A small belt slide needs a housing half at each end, holding the pulley against the rail. In mm: x outward from the rail's end, y from the middle, z from the rail's underside.

- Rail 40 wide, with a 5 mm slot along each side at z 12; 8 mm shafts stand out 2 at y ±14, z 29.5; M4 threads at ±4.5, 21.5; M3 at ±16.5, 3.5.
- Pulley axis x 21, z 23; flanges 27 across, 18.8 long.
- Two bearings, 16 outside, 5 wide, inner faces y ±12, each pressed railward by 207 N; snap rings outside them.
- Belt 15 wide, z 33.4–35.7 and 10.3–12.6.
- Other half joins at x 21: M3 at ±16.5, 38.5; 3 mm dowels at ±16.5, 10.
- Motor bracket, either side: 16 mm spigot 1.6 high; M3 at x 8.7, z 12 and 34.
- Buffer peg 3.2 from above, x 2.8.
- 6,000 yearly, indoors.

The pocket, belt windows and outer draft suit die casting in A380, and 6,000 a year pay for the tool. The belt presses the bearings toward the rail, so this half carries them on half-round seats in its side walls, joined by a 4.5 mm end wall.

A bearing seat split between two castings is only round if both are cut together. The block is therefore dowelled and screwed to its other half, then bored 16 H7 in one pass. The sides are cast up to 0.7 mm proud and milled to 40 mm in the same state. Beyond the snap-ring groove 1.8 mm of bore remains, which centres the motor bracket's spigot.

Sockets 8.2 wide and 2.2 deep take the shaft ends. The belt windows are 18 wide for the 15 mm belt. Motor-bracket holes are sized for M3 wire inserts, since these screws may be undone often. At the joint the roof is 2.2 mm, less its 0.3 mm flutes, and the floor 2.5 mm, and small cored pockets thin the metal under the seats.

The model, in FreeCAD:

```python
"""Pulley block."""

import math
import FreeCAD as App
import Part
from FreeCAD import Vector

M3 = 3
M3_CORE = 2.5
M3_CLEAR = 3.4
M4_CLEAR = 4.5
INSERT_D = 3.65
RAIL_W = 40
GUIDE_Y = 14
GUIDE_Z = 29.5
SLOT_Z = 12
PORT_Y = 4.5
PORT_Z = 21.5
CORNER_Y, CORNER_LOW_Z, CORNER_HIGH_Z = 16.5, 3.5, 38.5
SHAFT_D = 8
PULLEY_BEARING, BEARING_Y = (SHAFT_D, 16, 5, 10.6), 12  # 688: bore, outside, width, inner ring's shoulder; its inner face
SNAP_GROOVE_D = 16.6
SNAP_GROOVE_W = 1.1
SNAP_Y = BEARING_Y + PULLEY_BEARING[2] + 0.1
HOUSING_H, HOUSING_EDGE_R = 42, 1.5
AXIS_X, AXIS_Z = 21, 23
DRAFT, CORE_DRAFT, CAST_R, ROOT_R = 1.2, 2.5, 1.5, 0.8
BLOCK_WALL, ROOF_T, FLOOR_T, POCKET_Y = 4.5, 2.2, 2.5, 12.5
SIDE_STOCK, BORE_D, BORE_LEAD = 0.7, PULLEY_BEARING[1], 0.3
FLUTE_YS, FLUTE_W, FLUTE_DEEP = (4, 7, 10), 1.2, 0.3
WINDOW_W, TOP_WINDOW, LOW_WINDOW = 18, (31.5, 38.3), (8.5, 14)  # belt ways
SOCKET_D, SOCKET_DEEP = 8.2, 2.2
SADDLE_CORE = (16.3, 20, 2.8, 8, 8)  # y, z, width, height and depth of the cored pocket under each seat
SLOT_END = (5, 3, 6.5)  # length, depth and height of the notch that ends the rail's slot
MOTOR_PCD, MOTOR_ANGLE = 33, 138
DOWEL_D = 3
DOWEL_Z = 10
DOWEL_HOLE = 4.5
DOWEL_PRESS = 0.02
DOWEL_LEAD = 0.3
CAP_THREAD = 8
PEG_X = 2.8
PEG_D = 3.2
BOTH = (-1, 1)


def slope(degrees):
    return math.tan(math.radians(degrees))


def rounded_rectangle(center, width, height, radius):
    """A wire across the rail: width along y, height along z."""
    y, z = width / 2 - radius, height / 2 - radius
    corners = []
    for cy, cz, start in ((y, z, 0), (-y, z, 90), (-y, -z, 180), (y, -z, 270)):
        middle = center + Vector(0, cy, cz)
        corners.append([middle + Vector(0, math.cos(math.radians(a)), math.sin(math.radians(a))) * radius
                        for a in (start, start + 45, start + 90)])
    edges = []
    for i, corner in enumerate(corners):
        edges.append(Part.Arc(*corner).toShape())
        edges.append(Part.LineSegment(corner[2], corners[(i + 1) % 4][0]).toShape())
    return Part.Wire(edges)


def drafted_block(center, width, height, radius, length, taper):
    """A rounded rectangle drawn out along x; a positive taper narrows it."""
    inset = abs(length) * slope(taper)
    near = rounded_rectangle(center, width, height, radius)
    far = rounded_rectangle(center + Vector(length, 0, 0), width - 2 * inset, height - 2 * inset, radius - inset)
    return Part.makeLoft([near, far], True, True)


def blind_hole(size, core, deep, drill_deep, lead=0.2):
    """A tapped or reamed hole below z = 0, with its chamfer and its drilled end."""
    profile = [(0, 0), (0, -drill_deep - core / 2 * slope(20)), (core / 2, -drill_deep), (core / 2, -deep),
               (size / 2, -deep), (size / 2, -lead), (size / 2 + lead, 0), (0, 0)]
    face = Part.Face(Part.makePolygon([Vector(r, 0, z) for r, z in profile]))
    return face.revolve(Vector(0, 0, 0), Vector(0, 0, 1), 360)


def housing_skin():
    """The outside of the block as cast, drafted away from the joint with the cap."""
    return drafted_block(Vector(AXIS_X, 0, HOUSING_H / 2), RAIL_W + 2 * SIDE_STOCK, HOUSING_H, HOUSING_EDGE_R, -AXIS_X, DRAFT)


def roof_flutes():
    """Grooves that follow the roof's draft."""
    radius = (FLUTE_W ** 2 / 4 + FLUTE_DEEP ** 2) / (2 * FLUTE_DEEP)
    along = Vector(1, 0, slope(DRAFT))
    up = Vector(-slope(DRAFT), 0, 1).normalize()
    start = Vector(AXIS_X, 0, HOUSING_H) + up * (radius - FLUTE_DEEP) - along * (AXIS_X + 1)
    return [Part.makeCylinder(radius, 2 * (AXIS_X + 1), start + Vector(0, side * y, 0), along)
            for y in FLUTE_YS for side in BOTH]


def pair_cuts():
    """What is cut from the screwed pair: the stock on both sides, and the bore with its grooves and lead-ins."""
    face, bore, groove = RAIL_W / 2, BORE_D / 2, SNAP_GROOVE_D / 2
    half = [(bore, SNAP_Y), (groove, SNAP_Y), (groove, SNAP_Y + SNAP_GROOVE_W), (bore, SNAP_Y + SNAP_GROOVE_W), (bore, face - BORE_LEAD), (bore + BORE_LEAD, face),
            (HOUSING_H, face), (HOUSING_H, RAIL_W), (0, RAIL_W)]
    profile = [(r, -y) for r, y in half[::-1]] + half
    points = [Vector(AXIS_X, y, AXIS_Z + r) for r, y in profile]
    return Part.Face(Part.makePolygon(points + points[:1])).revolve(Vector(AXIS_X, 0, AXIS_Z), Vector(0, 1, 0), 360)


def motor_holes(angles):
    """Holes in both side faces for the screws of a motor bracket; two go into this half, the third into the other."""
    return [Part.makeCylinder(INSERT_D / 2, RAIL_W / 2 - POCKET_Y + 1,
                              Vector(AXIS_X + MOTOR_PCD / 2 * math.cos(math.radians(a)), side * RAIL_W / 2, AXIS_Z + MOTOR_PCD / 2 * math.sin(math.radians(a))),
                              Vector(0, -side, 0))
            for a in angles for side in BOTH]


def block_casting():
    """The pulley block as cast, with SIDE_STOCK on its sides."""
    shrink = 2 * (AXIS_X - BLOCK_WALL) * slope(CORE_DRAFT)
    pocket = drafted_block(Vector(BLOCK_WALL, 0, (HOUSING_H - ROOF_T + FLOOR_T) / 2),
                           2 * POCKET_Y - shrink, HOUSING_H - ROOF_T - FLOOR_T - shrink, CAST_R, AXIS_X, -CORE_DRAFT)
    pocket = pocket.makeFillet(ROOT_R, [e for e in pocket.Edges if abs(e.CenterOfMass.x - BLOCK_WALL) < 0.01])
    block = housing_skin().cut(pocket)
    block = block.cut(roof_flutes())
    # Ways for the two runs of the belt
    cores = [drafted_block(Vector(BLOCK_WALL, 0, (low + high) / 2), WINDOW_W, high - low, 1, -BLOCK_WALL - 1, -2 * CORE_DRAFT)
             for low, high in (TOP_WINDOW, LOW_WINDOW)]
    # Cored from the rail's side: under the seats, and where the slots end
    y, z, width, height, depth = SADDLE_CORE
    for side in BOTH:
        cores.append(drafted_block(Vector(-1, side * y, z), width, height, 1, depth + 1, CORE_DRAFT + 1))
    length, depth, height = SLOT_END
    for side in BOTH:
        cores.append(drafted_block(Vector(-1, side * RAIL_W / 2, SLOT_Z - 1), 2 * depth, height, 1, length + 1, 2 * CORE_DRAFT))
    return block.cut(cores)


block = block_casting().cut(pair_cuts())

holes = motor_holes([MOTOR_ANGLE, -MOTOR_ANGLE])
along_x = Vector(1, 0, 0)
tapped = blind_hole(M3, M3_CORE, CAP_THREAD, CAP_THREAD + 1)
reamed = blind_hole(DOWEL_D - DOWEL_PRESS, DOWEL_D - 0.2, DOWEL_HOLE, DOWEL_HOLE + 1, DOWEL_LEAD)
to_cap = App.Rotation(Vector(0, 1, 0), 90)
for side in BOTH:
    # the face on the rail
    holes.append(Part.makeCylinder(SOCKET_D / 2, SOCKET_DEEP, Vector(0, side * GUIDE_Y, GUIDE_Z), along_x))
    holes.append(Part.makeCylinder(M4_CLEAR / 2, AXIS_X + 2, Vector(-1, side * PORT_Y, PORT_Z), along_x))
    holes.append(Part.makeCylinder(M3_CLEAR / 2, AXIS_X + 2, Vector(-1, side * CORNER_Y, CORNER_LOW_Z), along_x))
    # the face under the cap
    for hole, z in ((tapped, CORNER_HIGH_Z), (reamed, DOWEL_Z)):
        holes.append(hole.transformed(App.Placement(Vector(AXIS_X, side * CORNER_Y, z), to_cap).toMatrix()))
# for the bumper's peg
holes.append(Part.makeCylinder(PEG_D / 2, HOUSING_H, Vector(PEG_X, 0, TOP_WINDOW[1] - 1)))

result = block.cut(holes).removeSplitter()
Part.show(result)
```
